An angle sensor reads a small magnet at the end of a motor's steel shaft. The magnet needs a holder that keeps it centred and at the right height without weakening its field.

- Shaft end: 15 mm across with a 0.5 mm chamfer. It has a 9 mm hole, 7 mm deep, whose mouth is countersunk to 10.2 mm.
- Magnet: disc of 6 x 2.5 mm, magnetised across its diameter, glued in late in assembly. Its outer face must stand 1.2 mm beyond the shaft's end.
- Sensor board: 3.2 mm beyond the shaft's end.
- A bearing with a 15 mm bore is passed over the holder after it is fitted. It then sits around the hole, from 2.2 mm behind the shaft's end, on a seat ground to 15 mm +0.011/0 for a light press.

Speed is 3,000 rpm, and the holder must never work loose. We build 5,000 motors a year.

Steel around the magnet would short its field, so the holder is brass. It is small and round, and C360 turns quickly from bar.

The stem is 8.97 mm across and 6 mm long. It slips into the 9 mm hole with 0.03 mm of play and stops 1 mm short of the bottom. A slight taper over its first 0.8 mm starts it straight.

Retaining compound fixes it there, the head held down while it sets. A press fit would be too tight for the bearing. The shaft's wall is only 3 mm thick here, and a stem with 0.03 mm of interference would swell the bearing's seat by up to about 0.015 mm, more than the seat's whole tolerance, which would eat into the bearing's running clearance. The slip fit can put the magnet 0.015 mm off centre, less than the 0.025 mm that its own pocket allows.

A 12 mm head lands on the flat ring outside the countersink and sets the height. It also passes easily through the 15 mm bearing. The head is 1.2 mm thick, so its face is level with the magnet's and 2 mm from the board.

The pocket is 6.05 mm across and 2.5 mm deep, which leaves a thin film for the glue. Half of the magnet thus sits inside the shaft, with 1.5 mm of brass around it and 4.7 mm beneath it.

The part in CadQuery (millimetres):

```python
"""Encoder magnet holder. Z from the shaft's end."""

import cadquery as cq

TAIL_HOLE = 9
HOLDER_D, HOLDER_H, HOLDER_STEM, TARGET_D, TARGET_T = 12, 1.2, 6, 6, 2.5

stem, pocket = TAIL_HOLE / 2 - 0.015, TARGET_D / 2 + 0.025  # slip fits, for retaining compound and glue
holder = (
    cq.Workplane("XZ")
    .polyline([
        (0, -HOLDER_STEM),
        (stem - 0.3, -HOLDER_STEM),
        (stem, 0.8 - HOLDER_STEM),
        (stem, 0),
        (HOLDER_D / 2, 0),
        (HOLDER_D / 2, HOLDER_H - 0.3),
        (HOLDER_D / 2 - 0.3, HOLDER_H),
        (pocket, HOLDER_H),
        (pocket, HOLDER_H - TARGET_T),
        (0, HOLDER_H - TARGET_T),
    ])
    .close()
    .revolve(360, (0, 0, 0), (0, 1, 0))
)

result = holder
```
